A small panel antenna is tilted by a worm gearmotor, under a hood that keeps the weather off. Your part joins the two and also has to limit the travel.

Use the motor's mounting face as zero along the shaft, and the shaft's axis as centre. A 3 mm bracket covers the face. On it sit screw heads, 7 mm across and 4 mm high, at 13 mm ahead of the axis and 15 mm above and below it. The shaft is 8 mm thick and 15 mm long, with a flat 3 mm from the axis that faces ahead at zero tilt, and a 3 mm cross hole at 11 mm.

The panel weighs 0.12 kg. Its back stands 12 mm ahead of the axis, and its two M4 threads are 40 and 90 mm along. Working travel is -20 to +60 degrees, where plus tilts the panel up; the shaft points left as you look ahead. Hard stops belong 2 degrees beyond. The motor can push 5.5 N m into them. We make 50 a year.

Hub, arm and stop in one piece would mean a lot of milling. At 50 a year, powder-printed PA12 gives the shape without a tool, and nylon takes a knock against a stop.

The hub is 24 mm across. Its blind bore of 8.2 mm has a matching flat at 3.1 mm, and a 3 mm hole takes a spring pin through the shaft, so the cradle can neither turn nor slide off.

A plate 5 mm thick and 30 mm wide runs along the shaft's direction, with its front face 12 mm ahead of the axis. Two 4.5 mm holes at 40 and 90 mm take the panel's screws, and a small rib joins the plate to the hub.

The stop uses what is already there. A 5 mm sector of 23.9 mm radius turns just above the bracket and meets the two screw heads. Its edges are cut so that contact comes at -22 and +62 degrees. The heads sit 19.8 mm from the axis, so 5.5 N m presses with about 280 N.

The model, in FreeCAD:

```python
"""Tilt cradle. Pinned to the tilt motor's shaft (along z, flat toward +x, with +y down); it carries the panel ahead, and its sector meets two of the motor's screws."""

import math
import FreeCAD as App
import Part
from FreeCAD import Vector

ALU = 3
CLEAR = {3: 3.4, 4: 4.5, 5: 5.5, 6: 6.6, 8: 9, 10: 11, 12: 13.5, 20: 20.5}  # clearance holes by thread
WORM_HOLES = [(x, y) for x in (-35, 13) for y in (-15, 15)]
PANEL_AHEAD = 12
PANEL_SCREWS = (40, 90)
TILT_STOPS = (-22, 62)
CROSS_PIN_Z = 11
SPRING_PIN_D = 3

CAP_HEAD = {3: (5.5, 2.5), 4: (7, 3), 5: (8.5, 4), 6: (10, 5), 8: (13, 6), 10: (16, 8)}  # diameter, key

X, Y, Z = Vector(1, 0, 0), Vector(0, 1, 0), Vector(0, 0, 1)

screw = Vector(*WORM_HOLES[-1], 0)
reach = math.degrees(screw.getAngle(X) + math.asin(CAP_HEAD[4][0] / 2 / screw.Length))
ends = reach + TILT_STOPS[1], 360 - reach + TILT_STOPS[0]

sector = Part.makeCylinder(screw.Length + 4, 5, Vector(0, 0, ALU + 0.5), Z, ends[1] - ends[0])
cradle = sector.rotated(Vector(0, 0, 0), Z, ends[0])
cradle = cradle.fuse(Part.makeCylinder(PANEL_AHEAD, 19 - (ALU + 0.5), Vector(0, 0, ALU + 0.5)))
cradle = cradle.removeSplitter()
cradle = cradle.fuse(Part.makeBox(5, 30, PANEL_SCREWS[1], Vector(PANEL_AHEAD - 5, -15, 9)))
cradle = cradle.removeSplitter()
cradle = cradle.fuse(Part.makeBox(8, 4, 16, Vector(0, -2, 18)))
cradle = cradle.removeSplitter()

bore = Part.makeCylinder(4.1, 16)
bore = bore.cut(Part.makeBox(4, 10, 18, Vector(3.1, -5, -1)))
cradle = cradle.cut(bore)

cradle = cradle.cut(Part.makeCylinder(SPRING_PIN_D / 2, 40, Vector(0, -20, CROSS_PIN_Z), Y))
for z in PANEL_SCREWS:
    cradle = cradle.cut(Part.makeCylinder(CLEAR[4] / 2, 7, Vector(PANEL_AHEAD - 6, 0, z), X))

result = cradle.removeSplitter()
Part.show(result)
```
